A field robot straddles a crop bed on two driven wheels. This beam spans the bed and links their forks to the robot's central spine. Dimensions are from the beam's middle.

- Spine: 80 mm wide, passing underneath at the middle. Its brackets take M8 screws in the underside at ±70 and ±105 mm, in two rows 40 mm apart.
- Forks: on the front face, centred at ±920 mm, each with four M8 screws, 104 mm apart along the beam and 40 mm apart in height.
- Antenna plates: on top, two M8 screws at ±1,050 mm, 40 mm apart across the beam.
- Two motor cables of 6.5 mm and two antenna cables of 5 mm must run along the top, protected.
- Load: 450 N upward at each wheel, doubled on bumps.
- Rain and mud. Positions must be adjustable at assembly. We need 20 a year.

All the screw rows are 40 mm apart, which suits an 80 x 80 mm T-slot profile with two slots in each face. Slot nuts slide in from the ends, so the beam needs no holes and every fork, bracket and plate can be shifted before it is tightened. The same slots on top shelter the cables.

The doubled wheel load bends the middle with 900 N × 0.92 m = 828 N·m. If only the lips of the upper and lower faces carry it, about 200 mm² each and 76 mm apart, the stress is 54 MPa. That is modest for 6063-T6.

A length of 2,200 mm puts the ends 50 mm beyond the antenna screws. The beam is stock profile, sawn to length, and its aluminium needs no paint outdoors. A plain box tube would need twenty threaded inserts to do the same job.

CAD program (FreeCAD, mm):

```python
"""Front beam, drawn standing on end: its length runs along z, with its middle at z = 0."""

import FreeCAD as App
import Part
from FreeCAD import Vector

CELL, MAST_CELL, BOOM_CELL = 40, 30, 20  # grids of the three profile series
BEAM_LENGTH = 2200
SERIES = {  # slot 8, slot 6 and slot 5 T-slot profile
    CELL: dict(slot=8, lip=4.5, deep=12.2, room=20, side=8.4, core=6.8, corner=4, void=6.6, wall=1.8),
    MAST_CELL: dict(slot=6, lip=3, deep=9.2, room=15, side=6.1, core=5, corner=3, void=4.4, wall=1.5),
    BOOM_CELL: dict(slot=5, lip=1.8, deep=6.3, room=11, side=3.4, core=4.2, corner=2, void=0, wall=1.5),
}
Z = Vector(0, 0, 1)


def polygon(points, x=0, y=0, turn=0):
    corners = [Vector(u, v, 0) for u, v in points]
    face = Part.Face(Part.makePolygon(corners + corners[:1]))
    return face.transformed(App.Placement(Vector(x, y, 0), App.Rotation(Z, turn)).toMatrix())


def rounded_rectangle(width, height, radius, x=0, y=0):
    u, v = width / 2 - radius, height / 2 - radius
    centres = [(x + u, y + v), (x - u, y + v), (x - u, y - v), (x + u, y - v)]
    arcs = [Part.makeCircle(radius, Vector(cx, cy, 0), Z, 90 * k, 90 * k + 90) for k, (cx, cy) in enumerate(centres)]
    edges = []
    for arc, following in zip(arcs, arcs[1:] + arcs[:1]):
        edges += [arc, Part.makeLine(arc.valueAt(arc.LastParameter), following.valueAt(following.FirstParameter))]
    return Part.Face(Part.Wire(edges))


def profile_section(cell, across=1, high=1):
    s, w, h = SERIES[cell], cell * across, cell * high
    slot, lip, deep, room, side_depth = s["slot"], s["lip"], s["deep"], s["room"], s["side"]
    core, corner, void, wall = s["core"], s["corner"], s["void"], s["wall"]
    floor = room / 2 - (deep - side_depth)
    groove = [(slot / 2, 1), (slot / 2, -lip), (room / 2, -lip), (room / 2, -side_depth), (floor, -deep)]
    groove = [(-u, v) for u, v in groove] + groove[::-1]
    xs, ys = ([cell * (k - (n - 1) / 2) for k in range(n)] for n in (across, high))
    faces = [(x, side * h / 2, 90 - 90 * side) for x in xs for side in (1, -1)]
    faces += [(side * w / 2, y, -90 * side) for y in ys for side in (1, -1)]

    cuts = [polygon(groove, x, y, turn) for x, y, turn in faces]
    cuts += [Part.Face(Part.Wire(Part.makeCircle(core / 2, Vector(x, y, 0)))) for x in xs for y in ys]
    if void:
        u, v = (w - void) / 2 - wall, (h - void) / 2 - wall
        cuts += [rounded_rectangle(void, void, corner - wall, x, y) for x in (-u, u) for y in (-v, v)]
    neck, waist, knee = (cell - room) / 2 - wall, cell / 2 - core / 2 - 2 * wall + 0.5, side_depth + wall / 2
    for cells, span, turn in ((high, w, 0), (across, h, 90)):  # the hollow between neighbouring cells
        if cells > 1:
            side = [(span / 2 - wall, neck), (span / 2 - knee, neck), (span / 2 - knee - (waist - neck), waist)]
            side += [(-u, v) for u, v in side[::-1]]
            cuts.append(polygon(side + [(-u, -v) for u, v in side], turn=turn))

    section = rounded_rectangle(w, h, corner)
    for face in cuts:
        section = section.cut(face)
    return section.Faces[0]


section = profile_section(CELL, 2, 2)
section.translate(Vector(0, 0, -BEAM_LENGTH / 2))
beam = section.extrude(Vector(0, 0, BEAM_LENGTH))

result = beam
Part.show(result)
```
